Each wheel of a magnetic welding crawler is a ring magnet, 58 mm outside, 30 mm bore and 16 mm long, magnetised along its axis, with one of these discs on either side to lead its pull into the steel underneath. From the axle's centre, the running surface is 31.5 mm away, the shaft's radius is 10 mm, and a 6 mm wide key stands out to 12.5 mm, its straight sides ending 5.5 mm inside the wheel's outer face; the whole wheel must be 32 mm long. The four wheels share a peak torque of 14 N m, should each hold with about 270 N, and run on rusty or wet steel among grinding grit; the crawlers take 1,600 discs a year.

The disc has to carry flux, so it is mild steel, nickel plated against rust. Two discs and a 16 mm magnet make 32 mm, which leaves 8 mm for each. At 63 mm across, the disc stands 2.5 mm proud of the magnet all round, so the brittle ring never touches the pipe.

A spigot 29.9 mm across and 2 mm long centres the magnet while the bond sets. The tread has 0.5 mm chamfers and two grooves, 1 mm wide and 0.6 mm deep. Smooth lands would not be enough: smooth wet steel can fall to a friction of 0.1, where the four wheels' 1,080 N of pull grips with 108 N, and the crawler and its leads weigh 140 N. So the lands have a diamond knurl of 0.8 mm pitch, rolled before plating and finished at 63 mm across; the model shows only the cylinder over its crests, so before the disc is made, a note on its drawing must call for the knurl; at the friction of 0.4 counted on for it, the grip is 430 N.

The 20 mm bore is turned with the tread, and the keyway is broached through to 12.8 mm from the centre, 0.3 mm above the key. Each disc carries 14/8 = 1.75 N m, or 156 N at the key. The outer disc meets only 4.5 mm of the key's straight side, and over 2.5 × 4.5 mm that is 14 MPa.

The model, in CadQuery:

```python
"""Pole disc."""

import cadquery as cq

LEAD_IN = 0.5
WHEEL_D = 63
AXLE_D = 20
KEY_W = 6
KEYWAY = 12.8
DISC_T, SPIGOT_L, TREAD_GROOVES, TREAD_GROOVE = 8, 2, (2, 5), (1, 0.6)  # lands with a 0.8 diamond knurl, modelled plain over its crests: at a friction of 0.4, 1,080 N of pull grips with 430 N against 140 N of carriage and leads
MAGNET_BORE = 30

r, spigot, (width, depth) = WHEEL_D / 2, MAGNET_BORE / 2 - 0.05, TREAD_GROOVE
tread = [p for z in TREAD_GROOVES for p in ((r, z), (r - depth, z), (r - depth, z + width), (r, z + width))]
profile = [
    (0, 0),
    (r - 0.5, 0),
    (r, 0.5),
    *tread,
    (r, DISC_T - 0.5),
    (r - 0.5, DISC_T),
    (spigot, DISC_T),
    (spigot, DISC_T + SPIGOT_L - 0.5),
    (spigot - 0.5, DISC_T + SPIGOT_L),
    (0, DISC_T + SPIGOT_L),
]

disc = (
    cq.Workplane("XZ")
    .polyline(profile)
    .close()
    .revolve(360, (0, 0, 0), (0, 1, 0))
    .faces(">Z")
    .workplane(origin=(0, 0, 0))
    .hole(AXLE_D)
    .edges(cq.selectors.RadiusNthSelector(0))
    .chamfer(LEAD_IN)
)
keyway = cq.Workplane("XY").box(KEYWAY, KEY_W, DISC_T + SPIGOT_L, centered=(False, True, False))

result = disc.cut(keyway)
```
